This part holds a 5.5 kg touch computer on the front of a vending machine's door. Take the screen's centre on the door's face as the datum, x to the right, y up.

The computer has VESA 100 holes, M4, 8 deep. The door is 1.5 mm sheet with 4.5 mm holes at x -130 and +80, y ±220, reachable from inside the door. The door ends at x 132.5, but the screen runs on past it. A cable comes through the door at (20, -170), in a grommet 34 mm across its rim. A plastic housing goes over everything; inside it measures 339 x 559 with 32 mm corners at the door and narrows by 3° a side.

Customers may push with 100 N on the housing's right edge, at x 172.5. Indoor use; 200 a year.

A flat plate does the job, laser-cut from 4 mm S235 and zinc-plated. The push on the overhang bends it at the door's edge: 100 N x 40 mm over a section 558 mm high gives about 3 MPa. So strength doesn't set the thickness; the screws do. Four millimetres hold the M4 threads for the screws from inside the door, and swallow the 2.5 mm countersunk heads of the VESA screws, so the plate lies flat on the door.

At 337.8 x 557.8 mm it leaves about 0.4 mm a side inside the tapering housing, and so centres it. The cable's hole is 40 mm, 3 mm clear of the grommet's rim all round. Two windows of 110 x 120 mm on the left take out about 0.8 kg, away from all the screws.

CAD program (CadQuery, mm):

```python
"""Screen back."""

import cadquery as cq

CLEAR = {2.9: 3.2, 3: 3.4, 4: 4.5, 4.2: 4.6, 5: 5.5, 6: 6.6, 8: 9}


def pm(half, middle=0):
    return (middle - half, middle + half)


GROMMET_HOLE = 30
SCREEN = (345, 565)
SCREEN_R = 35
FORMED_WALL = 3
BACK_T = 4
VESA_SCREWS = [(x, y) for x in pm(50) for y in pm(50)]  # VESA 100
SCREEN_SCREWS = [(x, y) for x in (-130, 80) for y in pm(220)]
SCREEN_CABLE = (20, -170)


def countersunk(body, places, d):
    """Seats of ISO 10642 heads."""
    return (
        body.faces("<Z")
        .workplane(origin=(0, 0, 0))
        .pushPoints(places)
        .cskHole(CLEAR[d], 2 * 1.12 * d, 90)
    )


def rounded(size, r, height, places=((0, 0),)):
    return (
        cq.Workplane("XY")
        .pushPoints(places)
        .rect(*size)
        .extrude(height)
        .edges("|Z")
        .fillet(r)
    )


def grown(size, by):
    return (size[0] + 2 * by, size[1] + 2 * by)


plate = rounded(grown(SCREEN, -FORMED_WALL - 0.6), SCREEN_R - FORMED_WALL, BACK_T)
plate = countersunk(plate, VESA_SCREWS, 4)
plate = (
    plate.faces(">Z")
    .workplane(origin=(0, 0, 0))
    .pushPoints(SCREEN_SCREWS)
    .hole(4)
    .faces(">Z")
    .workplane(origin=(0, 0, 0))
    .pushPoints([SCREEN_CABLE])
    .hole(GROMMET_HOLE + 10)
    .cut(rounded((110, 120), 15, BACK_T, [(-85, y) for y in pm(130)]))
)

result = plate
```
